Under the nose of a small toy aircraft a camera housing is tilted by hand. The bracket that carries it is the part wanted. Datum: middle of the tilt axis; x along it, y rearward, z up, mm.
- Mounting: a recess 26 wide, with its rear wall at y = 6.8 and pads at z = 5.5. The wall has two 1.9 holes at x = ±10.7, z = 3.9. Two 1.4 thread-forming screws come down at x = ±10.7, y = 3.7, to z = 1.6.
- Housing: 17.2 wide, radius 5.6 at the rear. It has 2.3 bores from x = ±6.5 outward. Rubber rings, 2 inside and 1 thick, sit at x = ±8.1 in 3.7 pockets and must be squeezed to give about 10 mN·m of friction.
- Stops: looking level, two blocks on the housing come to rest at z = −2.6, y = 4.4 to 6.1. Looking straight down, a face 6 wide comes to rest at y = 5.2, z = −3.6 to 0.
- Outdoors, with frequent crashes; 200,000 a year.

The housing closes round its pivots, so the bracket can be one rigid piece: two cheeks, a pin on each and a bridge behind. The pins are 2.1 mm across. In the 3.7 mm pockets that leaves 0.8 mm for a 1 mm ring, a squeeze of 0.2 mm.

The bridge serves both stops. Its top at z = −2.6 holds the housing level, and its front at y = 5.2 holds it straight down. Its nearest edge is 5.8 mm from the axis, just outside the housing's 5.6 mm.

Two 1.8 mm pegs find the holes in the wall first and hold the bracket while the screws go in. The screws have 3.1 mm of plastic to bite in.

The cheeks are 4 mm thick and rounded outside, so they are cored from the rear to avoid sink marks. ABS is moulded along y, parted through the pins, with a slide from above for the screw holes. Ahead of the bridge and below its top, only the front half of the mould can reach in between the cheeks, to y = 5.2. With the 0.6° draft that the cheeks have elsewhere, the gap there would widen from 17.5 mm at the axis to 17.6 mm at the bridge, an undercut of 0.05 mm a side. So below z = −2.6 the cheeks' inner faces are cut back and open forward all the way, from 17.7 mm apart at the bridge to 17.8 mm at the axis. That clears the 17.2 mm housing by at least 0.25 mm a side and leaves a wall of 1.06 mm beside the coring.

CAD program (build123d, mm):

```python
"""Camera yoke."""

from math import radians, tan
from build123d import *

TILT_Y = -31.5
WALL = 1.05
PILOT_D = 1.1
RECESS_Y = -24.7
BARREL_X = 8.6
CHEEK_R = 5.5
CHEEK_X = 12.8
CHEEK_GAP = 0.15
TRUNNION_D = 2.1
TRUNNION_END = 6.7
BRIDGE_Y, BRIDGE_Z = 5.2, -2.6  # from the tilt axis
YOKE_SCREW_X = 10.7
YOKE_SCREW_Y = 3.7
YOKE_PEG_D, YOKE_PEG_L, YOKE_PEG_Z, CHEEK_POCKET = 1.8, 1.6, 3.9, (-4.3, 2.4)  # two pegs find the recess wall first
BOTTOM = (Align.CENTER, Align.CENTER, Align.MIN)


def across(y):
    """The upright plane at y, with x to the right and z up; its normal points to the nose."""
    return Plane.XZ.offset(-y)


def outline(points):
    with BuildSketch() as sketch:
        with BuildLine():
            Polyline(*points, close=True)
        make_face()
    face = sketch.face()
    return face if face.normal_at().Z > 0 else -face


def turned(points):
    """A body of revolution about z through (r, z)."""
    with BuildPart() as body:
        revolve(Plane.XZ * outline(points), Axis.Z)
    return body.part


def taper_pin(d, z0, z1, angle=0.6):
    """A post, or the core pin of a hole: d across at z0 and thinner toward z1."""
    return turned([(0, z0), (d / 2, z0), (d / 2 - abs(z1 - z0) * tan(radians(angle)), z1), (0, z1)])


def along_y(shape, x=0, z=0):
    """A shape that was built along z, laid along y."""
    return Pos(x, 0, z) * Rot(-90, 0, 0) * shape


YOKE_BACK = RECESS_Y - TILT_Y


def cheek_pockets():
    x0, x1 = BARREL_X + CHEEK_GAP + WALL + 0.1, CHEEK_X - WALL - 0.1
    with BuildPart() as pocket:
        with BuildSketch(across(YOKE_BACK)), Locations(((x0 + x1) / 2, sum(CHEEK_POCKET) / 2)):
            Rectangle(x1 - x0, CHEEK_POCKET[1] - CHEEK_POCKET[0])
        extrude(amount=YOKE_BACK + CHEEK_R, taper=0.6)
        with BuildSketch(Plane.YZ), Locations((YOKE_BACK - 1, 0)):
            SlotCenterToCenter(2 * YOKE_BACK - 2, 2 * CHEEK_R - 2.4)
        extrude(amount=CHEEK_X, mode=Mode.INTERSECT)
        mirror(about=Plane.YZ)
    return pocket.part


def yoke_pilots():
    return [Pos(side * YOKE_SCREW_X, YOKE_SCREW_Y) * taper_pin(PILOT_D + 0.04, CHEEK_R + 0.1, CHEEK_POCKET[1] - 0.1) for side in (-1, 1)]


x0 = BARREL_X + CHEEK_GAP
with BuildPart() as yoke:
    with BuildSketch(across(0)), Locations(((x0 + CHEEK_X) / 2, 0)):
        Rectangle(CHEEK_X - x0, 2 * CHEEK_R + 1)
    extrude(amount=YOKE_BACK, both=True, taper=0.6)
    with BuildSketch(Plane.YZ):
        with BuildLine():
            ThreePointArc((0, CHEEK_R), (-CHEEK_R, 0), (0, -CHEEK_R))
            Polyline((0, -CHEEK_R), (YOKE_BACK, 0.1 - CHEEK_R), (YOKE_BACK, CHEEK_R - 0.1), (0, CHEEK_R))
        make_face()
    extrude(amount=CHEEK_X + 1, mode=Mode.INTERSECT)
    fillet([e for e in yoke.edges() if e.center().X > CHEEK_X - 0.3 and e.center().Y < YOKE_BACK - 0.1 and abs(e.length - 2 * CHEEK_R) > 0.1], 1.2)
    with Locations(Plane.YZ.offset(TRUNNION_END)):  # trunnion
        Cylinder(TRUNNION_D / 2, 3, align=BOTTOM)
    chamfer(yoke.faces().sort_by(Axis.X)[0].edges(), 0.3)
    r, end = YOKE_PEG_D / 2, YOKE_BACK + YOKE_PEG_L  # peg
    add(along_y(turned([(0, YOKE_BACK), (r, YOKE_BACK), (r, end - 0.4), (r - 0.3, end), (0, end)]), YOKE_SCREW_X, YOKE_PEG_Z))
    with Locations((0, BRIDGE_Y, BRIDGE_Z)):  # bridge
        Box(x0 + 0.5, YOKE_BACK - BRIDGE_Y, CHEEK_R + BRIDGE_Z - 0.15, align=(Align.MIN, Align.MIN, Align.MAX))
    # below the bridge's top the front half of the mould forms the cheeks' inner faces, so they open forward from the bridge
    extrude(Pos(0, 0, -CHEEK_R - 0.5) * outline([(0, BRIDGE_Y), (0, -CHEEK_R - 0.5), (x0 + 0.22, -CHEEK_R - 0.5), (x0 + 0.1, BRIDGE_Y)]), CHEEK_R + 0.5 + BRIDGE_Z, mode=Mode.SUBTRACT)
    mirror(about=Plane.YZ)
    add([cheek_pockets(), *yoke_pilots()], mode=Mode.SUBTRACT)

result = yoke.part
```
